This wheel drives one rubber track of a toy tank and shows on its outside. Positions run along the axle from the middle of the track, outward positive.
- Track: 10 mm wide, band 2.6 mm thick, inner teeth 2 mm high at a running pitch of 4.27 mm. The middle of the band runs at a radius of 27.2 mm.
- Axle: steel, 3.5 mm, knurled with crests 0.1 mm high, from -10.9 to 3. It has a 4 mm shoulder at -11.1.
- A separate ring, 54 mm across, forms the track's inner flange from -5.3 inward. It is glued on by a socket 47.4 mm across and 3 mm deep. Its web, from -9.3 to -11.3, has a 9.4 mm hole round the axle and a 6 mm hole for the screwdriver, 16.5 mm from the axis.
- A trim cap of 7.25 mm is glued into the outer face.
- A 5 mm screwdriver must pass through, 16.5 mm from the axis.
- Torque up to 0.24 N m; 50 N radially.
- Nothing beyond 10.
- Yearly need: 100,000.

The band's radius and pitch give the tooth count: 2π x 27.2 / 4.27 = 40. The teeth reach a radius of 25.9 mm, the inside of the band. This wheel has only the outer rim, 54 mm across, so the toothed groove is open inward and leaves a two-plate ABS mould without slides. A spigot 3 mm long carries the glued ring.

The bore is straight at 3.45 mm over its outer 7.6 mm, where the knurl bites. At 0.24 N m the grip must hold 0.24 / 0.00175 = 137 N, about 2 MPa over the knurled length. Further in, the bore widens, which leads the axle in.

Five spokes, about 10 mm deep, carry the rim. Each is slotted through, which leaves walls of about 2 mm that cool evenly. The windows between them are about 15 mm wide at the screwdriver's radius, and the ring is glued on with its 6 mm hole behind the middle of one. The outer face has a 7.4 mm recess for the cap.

CAD program (FreeCAD, mm):

```python
"""Drive wheel."""

import math
import FreeCAD as App
import Part
from FreeCAD import Vector

DRAFT = 0.75
RIB_DRAFT = 0.6
AXLE_Z = 28
TREAD, BAND, COG, COGS = 0.8, 2.6, 2, 40  # cross ribs, band, inner teeth; teeth on a wheel
BAND_R = AXLE_Z - TREAD - BAND
TRACK_STRETCH = 1.3  # BAND_R is the inside of the band as moulded; stretched over the wheels, it runs this much further out
WHEEL_R, BARREL_R, ROOT_R, GROOVE = 27, 22.3, BAND_R + TRACK_STRETCH - COG - 0.2, 5.3
RIM_FACE, HUB_FACE, SPOKE_BACK, HUB_WAIST, HUB_END, HUB_R = 7.3, 8.6, -1.5, -4, -11.1, 4.1
SPOKES, SPOKE_W, SPOKE_SLOT, WINDOW_R = 5, (7.4, 4.4), (2.8, 1.2), 24.8
DRUM_SPIGOT = 3
CAP_D = 7.4
CAP_SEAT = 5.9
HEAD_SEAT = 3.6
KNURL_D = 3.5
PRESS = 0.05  # knurls are plain here; their crests stand 0.1 higher all round and bite in
IDLER_HEAD = (5.8, 1.5)
ORIGIN, Z_AXIS = Vector(0, 0, 0), Vector(0, 0, 1)


def slope(angle):
    return math.tan(math.radians(angle))


def post(d, root, tip, draft=DRAFT):
    """A round boss or core pin along z: d across at its tip, wider toward its root."""
    height = abs(tip - root)
    base = Vector(0, 0, min(root, tip))
    if not draft:
        return Part.makeCylinder(d / 2, height, base)
    wide = d / 2 + height * slope(draft)
    low, high = (wide, d / 2) if root < tip else (d / 2, wide)
    return Part.makeCone(low, high, height, base)


def turned(points):
    """A body of revolution from (radius, place along the axis)."""
    corners = [Vector(r, 0, z) for r, z in points]
    return Part.Face(Part.makePolygon(corners + corners[:1])).revolve(ORIGIN, Z_AXIS, 360)


def outline(points, z):
    corners = [Vector(x, y, z) for x, y in points]
    return Part.makePolygon(corners + corners[:1])


def line(a, b):
    return Part.LineSegment(a, b).toShape()


def arc(a, b, c):
    return Part.Arc(a, b, c).toShape()


def flipped(points):
    return [Vector(p.x, -p.y, p.z) for p in points]


def opening(depth):
    """The window between two spokes, centred on +x, at a depth below the hub face."""
    inset = depth * slope(RIB_DRAFT)
    r = 2 - inset
    lean = math.atan((SPOKE_W[0] - SPOKE_W[1]) / 2 / WHEEL_R)
    half = math.pi / SPOKES + lean
    normal = Vector(math.sin(half), math.cos(half), 0)
    along = Vector(math.cos(half), -math.sin(half), 0)
    # centres of the corner rounds
    reach = SPOKE_W[0] / 2 * math.cos(lean) + 2
    inner = Vector(reach / math.sin(half), 0, 0)
    outer = normal * reach + along * math.sqrt((WINDOW_R - 2) ** 2 - reach ** 2)
    outward = Vector(outer).normalize()
    points = [inner - normal * r, outer - normal * r,
              outer + (outward - normal).normalize() * r, outer + outward * r]
    a, b, c, d = points
    a2, b2, c2, d2 = flipped(points)
    wire = Part.Wire([
        line(a, b),
        arc(b, c, d),
        arc(d, Vector(WINDOW_R - inset, 0, 0), d2),
        arc(d2, c2, b2),
        line(b2, a2),
        arc(a2, Vector(inner.x - r, 0, 0), a),
    ])
    return wire.translated(Vector(0, 0, HUB_FACE - depth))


def slot(depth):
    """The slot along the spoke on +x, at a depth below the hub face."""
    inset = depth * slope(RIB_DRAFT)
    r = 1.2 - inset
    lean = math.atan((SPOKE_SLOT[0] - SPOKE_SLOT[1]) / 2 / (WINDOW_R - 6))

    def side(x, distance):
        return -(SPOKE_SLOT[0] / 2 - (x - 6) * math.tan(lean) - distance / math.cos(lean))

    centre = Vector(6 + 1.2, side(6 + 1.2, 1.2), 0)
    normal = Vector(math.sin(lean), -math.cos(lean), 0)
    back = Vector(-1, 0, 0)
    end = WINDOW_R - inset
    points = [centre + back * r, centre + (back + normal).normalize() * r,
              centre + normal * r, Vector(end, side(end, inset), 0)]
    a, b, c, d = points
    a2, b2, c2, d2 = flipped(points)
    wire = Part.Wire([
        arc(a, b, c),
        line(c, d),
        line(d, d2),
        line(d2, c2),
        arc(c2, b2, a2),
        line(a2, a),
    ])
    return wire.translated(Vector(0, 0, HUB_FACE - depth))


bore = KNURL_D - PRESS
pressed = True

depth = HUB_FACE - SPOKE_BACK + 0.5
window = Part.makeLoft([opening(0), opening(depth)], True, True)
spoke_slot = Part.makeLoft([slot(0), slot(depth)], True, True)
cores = []
for k in range(SPOKES):
    cores.append(window.rotated(ORIGIN, Z_AXIS, (k + 0.5) * 360 / SPOKES))
    cores.append(spoke_slot.rotated(ORIGIN, Z_AXIS, k * 360 / SPOKES))
limit = turned([(0, -3), (BARREL_R - 0.2, -3), (BARREL_R - 0.05, GROOVE + 0.5), (WINDOW_R + 1.2, HUB_FACE), (WINDOW_R + 1.2, 10), (0, 10)])
windows = cores[0].multiFuse(cores[1:]).common(limit)

sections = [outline([(ROOT_R - 0.5, -1.3 - g), (BAND_R + TRACK_STRETCH + g, -0.7 - g), (BAND_R + TRACK_STRETCH + g, 0.7 + g), (ROOT_R - 0.5, 1.3 + g)], z)
            for z, g in ((-GROOVE, -0.06), (GROOVE, 0.06))]
tooth = Part.makeLoft(sections, True, True)

spigot = -GROOVE - DRUM_SPIGOT
part = turned([(0, HUB_END), (HUB_R, HUB_END), (HUB_R + 0.15, SPOKE_BACK), (BARREL_R - 0.1, SPOKE_BACK), (BARREL_R + 0.05, spigot), (ROOT_R - 0.35, spigot), (ROOT_R - 0.1, spigot + 0.3),
               (ROOT_R - 0.1, -GROOVE), (ROOT_R + 0.1, GROOVE), (WHEEL_R, GROOVE), (WHEEL_R - 0.05, RIM_FACE - 0.6), (WHEEL_R - 0.6, RIM_FACE), (5, HUB_FACE), (0, HUB_FACE)])
part = part.cut(windows)
part = part.multiFuse([tooth.rotated(ORIGIN, Z_AXIS, (k + 0.5) * 360 / COGS) for k in range(COGS)]).removeSplitter()
for pin in (
    post(CAP_D, HUB_FACE, CAP_SEAT, RIB_DRAFT),
    post(CAP_D, HUB_FACE, HUB_FACE - 0.3, 45),
    post(IDLER_HEAD[0] + 0.4, CAP_SEAT, HEAD_SEAT),
    post(bore, HUB_END, HUB_WAIST, RIB_DRAFT),
    post(bore, HEAD_SEAT, HUB_WAIST, 0 if pressed else RIB_DRAFT),
    post(bore, HUB_END, HUB_END + 0.5, 45),
):
    part = part.cut(pin)

result = part.removeSplitter()
Part.show(result)
```
